Turned by hand with about 5 Nm, this nut closes a plug's cable grip and must not shake loose afterwards. Its datum is its open front face in the slack position: a neck with a 38 x 3 mm thread reaches 11.5 mm into it, and behind that stand four sprung jaws, 90 degrees apart, with ball-shaped backs of 7 mm radius that reach radius 16.5 at a depth of 19.5. The nut has to drive these backs about 5 mm inward for the thinnest cable, end its travel against the neck after 3.5 turns, and let a 15 mm cable pass; it works outdoors in splashing water, and 200,000 are made a year.

In 3.5 turns a 3 mm pitch advances the nut 10.5 mm. An inside cone at 35 degrees to the axis turns that into up to 7.4 mm of closing, enough for the 5 mm the jaws need. A shoulder at 22 mm then meets the neck's end.

The cone is not smooth but made of twelve ribs, each turned about an axis 1.4 mm beside the nut's own. A jaw climbs a gentle ramp on tightening and meets a step on loosening. Twelve is a multiple of four, so all four jaws meet their steps together, every 30 degrees.

Moulding in PA6 V0 gives thread and ribs without machining. The ribs run along the draw: an inner core leaves them first, then the threaded sleeve unscrews.

Outside, six flutes give the hand its hold. The cable hole is 16.4 mm at its narrowest, and the rear closes in a dome 1.8 mm thick.

The model, in FreeCAD:

```python
"""Gland nut."""

import FreeCAD as App
import Part
from FreeCAD import Vector
from math import radians, sin, sqrt, tan

DRAFT = 0.6
SLOPE = tan(radians(DRAFT))
JOINT_Z = 39
NECK_R = 17.3
THREAD_D = 38
THREAD_PITCH = 3
HOUSING_L = 65.5
LENGTH, NUT_L = 128, 35
NUT_Z = LENGTH - NUT_L
SKIRT_R, SKIRT_BORE_R, SKIRT_L = 22.8, 21.5, 8
NUT_R, NUT_MID_R, NUT_MID_Z, NUT_END_R, DOME_Z = 22.1, 21.5, 18, 19.2, 31.5
FLUTES = 6
FLUTE_R = 20.2
FLUTE_FLANK = 42
SPANNER, FLAT_W, FLAT_END = 42, 3.4, 17.5
CABLE_HOLE_R, NUT_THREAD_Z, DOME_T = 8.2, 3.5, 1.8
NUT_ROOM_R, CONE_R, CONE_ANGLE, CONE_END = 17.3, 16.4, 35, 34.1
RATCHET_TEETH, RATCHET_TIP_W, RATCHET_ROOT_W, RATCHET_OFFSET = 12, 3.1, 4.8, 1.4  # the ribs that make up the cone
NUT_TURNS = 3.5  # from slack to tight on the thinnest cable
NUT_STOP_Z = JOINT_Z + HOUSING_L - NUT_Z + NUT_TURNS * THREAD_PITCH

ORIGIN, AXIS = Vector(0, 0, 0), Vector(0, 0, 1)


def outline(*corners, v_dir=AXIS):
    """A face through corners (u, v) or (u, v, radius); by default the half section of a round piece."""
    points = [Vector(c[0], 0, 0) + v_dir * c[1] for c in corners]
    count = len(points)
    stops = []
    for i, corner in enumerate(corners):
        p = points[i]
        if len(corner) == 2:
            stops.append([p])
            continue
        radius = corner[2]
        back = (points[i - 1] - p).normalize()
        ahead = (points[(i + 1) % count] - p).normalize()
        half = back.getAngle(ahead) / 2
        inward = (back + ahead).normalize()
        reach = radius / tan(half)
        stops.append([p + back * reach, p + inward * (radius / sin(half) - radius), p + ahead * reach])
    edges = []
    for i, stop in enumerate(stops):
        if len(stop) == 3:
            edges.append(Part.Arc(*stop).toShape())
        edges.append(Part.LineSegment(stop[-1], stops[(i + 1) % count][0]).toShape())
    return Part.Face(Part.Wire(edges))


def turned(face):
    """A half section turned about the nut's axis."""
    return face.revolve(ORIGIN, AXIS, 360)


def around(shape, count):
    """Copies of a shape, evenly spaced about the nut's axis."""
    return [shape.rotated(ORIGIN, AXIS, i * 360 / count) for i in range(count)]


def nut_bore():
    """Half section of the nut's inside without its ribs: skirt, thread, stop shoulder and dome."""
    return outline(
        (0, 0), (SKIRT_BORE_R, 0), (SKIRT_BORE_R - 0.8, NUT_THREAD_Z - 1, 0.8), (THREAD_D / 2, NUT_THREAD_Z), (THREAD_D / 2, NUT_STOP_Z),
        (NUT_ROOM_R, NUT_STOP_Z), (NUT_ROOM_R - 0.2, DOME_Z - 0.8, 0.8), (CABLE_HOLE_R + 2, NUT_L - DOME_T),
        (CABLE_HOLE_R, CONE_END), (0, CONE_END))


def cone_rib():
    """One tooth of the cone that closes the jaws. It is turned about an axis beside the nut's, so that
    a jaw's heel climbs a gentle ramp on tightening, and meets a step on loosening."""
    end = CONE_END + 0.3
    narrow = CONE_R - (end - NUT_STOP_Z) * tan(radians(CONE_ANGLE))
    section = outline((CONE_R, NUT_STOP_Z), (THREAD_D / 2 + 0.5, NUT_STOP_Z), (NECK_R + 0.5, DOME_Z), (CABLE_HOLE_R + 2, end), (narrow, end))
    # The seam goes to the far side, away from the tooth
    ring = turned(section).rotated(ORIGIN, AXIS, 180).translated(Vector(0, -RATCHET_OFFSET, 0))
    inner, outer = CABLE_HOLE_R - 1, THREAD_D / 2 + 1
    plans = []
    for z in (end, NUT_STOP_Z):
        lean = (end - z) * SLOPE
        tip, root = RATCHET_TIP_W / 2 - lean, RATCHET_ROOT_W / 2 - lean
        plans.append(Part.makePolygon([
            Vector(inner, tip, z), Vector(outer, root, z), Vector(outer, -root, z), Vector(inner, -tip, z), Vector(inner, tip, z)]))
    return ring.common(Part.makeLoft(plans, True, True))


def cap_section():
    """Half section of the nut's outside above the skirt, with a round between wall and dome."""
    radius = 2.5
    foot, waist, corner = Vector(NUT_R, 0, SKIRT_L), Vector(NUT_MID_R, 0, NUT_MID_Z), Vector(NUT_END_R, 0, DOME_Z)
    rim = Vector(CABLE_HOLE_R + 2, 0, NUT_L)
    chord = rim - corner
    crown = (corner + rim) * 0.5 + Vector(chord.z, 0, -chord.x).normalize() * 0.3
    wall, dome = Part.Circle(foot, waist, corner), Part.Circle(corner, crown, rim)

    # The round's centre lies its radius inside both arcs
    wall_r, dome_r = wall.Radius - radius, dome.Radius - radius
    apart = dome.Center - wall.Center
    distance = apart.Length
    along = (wall_r ** 2 - dome_r ** 2 + distance ** 2) / (2 * distance)
    apart.normalize()
    centre = wall.Center + apart * along + Vector(-apart.z, 0, apart.x) * sqrt(wall_r ** 2 - along ** 2)
    to_wall = (centre - wall.Center).normalize()
    to_dome = (centre - dome.Center).normalize()
    wall_end, dome_start = centre + to_wall * radius, centre + to_dome * radius
    middle = centre + (to_wall + to_dome).normalize() * radius

    top, bottom = Vector(0, 0, NUT_L), Vector(0, 0, SKIRT_L)
    return Part.Face(Part.Wire([
        Part.Arc(foot, waist, wall_end).toShape(),
        Part.Arc(wall_end, middle, dome_start).toShape(),
        Part.Arc(dome_start, crown, rim).toShape(),
        Part.LineSegment(rim, top).toShape(),
        Part.LineSegment(top, bottom).toShape(),
        Part.LineSegment(bottom, foot).toShape()]))


flank = 5 * tan(radians(FLUTE_FLANK))
groove = outline((FLUTE_R - 0.5, 0, 2.2), (FLUTE_R - 0.5 + flank, -5), (FLUTE_R - 0.5 + flank, 5), v_dir=Vector(0, 1, 0))
groove = groove.translated(Vector(0, 0, SKIRT_L))
flute = groove.extrude(Vector(-1.2 * SLOPE, 0, 1) * (DOME_Z - SKIRT_L))
# Spanner flat, round at its end
half_w = FLAT_W / 2
flat = Part.Face(Part.Wire([
    Part.LineSegment(Vector(0, -half_w, 0), Vector(0, half_w, 0)).toShape(),
    Part.LineSegment(Vector(0, half_w, 0), Vector(0, half_w, FLAT_END - half_w)).toShape(),
    Part.Arc(Vector(0, half_w, FLAT_END - half_w), Vector(0, 0, FLAT_END), Vector(0, -half_w, FLAT_END - half_w)).toShape(),
    Part.LineSegment(Vector(0, -half_w, FLAT_END - half_w), Vector(0, -half_w, 0)).toShape()])).extrude(Vector(-2, 0, 0))
flat.Placement = App.Placement(Vector(SPANNER / 2 + FLAT_END * SLOPE, 0, 0), App.Rotation(Vector(0, 1, 0), -DRAFT))
flute = flute.cut(flat)

nut = turned(cap_section())
nut = nut.cut(around(flute, FLUTES))
skirt = turned(outline((0, 0), (SKIRT_R, 0), (SKIRT_R - SKIRT_L * SLOPE, SKIRT_L, 0.4), (0, SKIRT_L)))
nut = nut.fuse(skirt).removeSplitter()
skin = max(nut.Faces, key=lambda f: f.Area)
nut = nut.makeFillet(1, [e for e in skin.Edges if isinstance(e.Curve, Part.BSplineCurve)])
nut = nut.cut(turned(nut_bore()))
nut = nut.fuse(around(cone_rib(), RATCHET_TEETH)).removeSplitter()
nut = nut.cut(turned(outline((0, DOME_Z), (CABLE_HOLE_R, DOME_Z), (CABLE_HOLE_R, CONE_END), (CABLE_HOLE_R + 0.4, NUT_L), (0, NUT_L))))

result = nut
Part.show(result)
```
